A light door on a drilling robot is held shut by rubber-coated magnets, and each magnet needs something to hold on to. The door frame is 2 mm aluminium sheet, with a flat face 28 mm wide beside the opening. With the opening's edge as datum, a magnet 24 mm wide and 48 mm high overlaps that face by 16 mm, and the rest hangs over the opening. When the door is shut the magnet's face stands 2 mm off the frame, and that gap is to be filled, since contact there also stops the door. Each magnet pulls 20 N. Dust and knocks from bits being changed are normal. There are three places to fit on each robot, so 300 a year. Two of them are on the hinge side, where the magnet begins only 2 mm to the side of the hinge pin's axis and its face lies 25 mm behind it.

Aluminium gives a magnet nothing to hold, so the plate is mild steel S235. It is 1.5 mm thick; with its coating and adhesive it fills the gap and is the door's stop as well.

The plate is 18 mm wide. It starts flush with the opening's edge, covers the 16 mm where the magnet overlaps the frame, and runs 2 mm past it to allow for a door that hangs slightly off. The height is the magnet's own 48 mm.

It is laser-cut, tumbled to take off the sharp edges that hands would meet, and powder-coated against rust. The corners have a 2 mm radius. There are no holes: the plate is bonded to the frame, so no screw head stands between it and the magnet. 
A plate of the gap's full 2 mm would be too thick. Coating of 0.08 mm on each face and 0.1 mm of adhesive would bring it to about 2.26 mm, and the magnet's rubber face gives less than 0.01 mm under 20 N. On the hinge side, opening the door by 5 degrees draws the magnet's edge back by only 2 sin 5° + 25 (1 - cos 5°) = 0.27 mm, so such a plate could hold the door about that far ajar, and further once the frame's own coating has narrowed the gap. The plate is therefore cut from 1.5 mm sheet. With its coating that is 1.5 + 0.16 = 1.66 mm, which leaves 0.34 mm for the adhesive at a bare frame and about 0.18 mm at one coated 0.08 mm on both faces. The adhesive must set with the door held flush with the robot's front and each plate against its magnet, so that it fills just the gap that is left.

CAD program (FreeCAD, mm):

```python
"""Strike plate.

Its origin is the middle of its back, which is bonded to the frame; the magnet meets the face toward -y, and z is up.
The opening's edge is at x = -9 on one side of the door and at x = 9 on the other.
"""

import FreeCAD as App
import Part
from FreeCAD import Vector

STRIKE_T = 1.5  # coating and adhesive fill the rest of the 2 mm gap

plate = Part.makeBox(18, STRIKE_T, 48, Vector(-9, -STRIKE_T, -24))
corners = [e for e in plate.Edges if abs(e.Length - STRIKE_T) < 1e-6]
plate = plate.makeFillet(2, corners)

result = plate
Part.show(result)
```
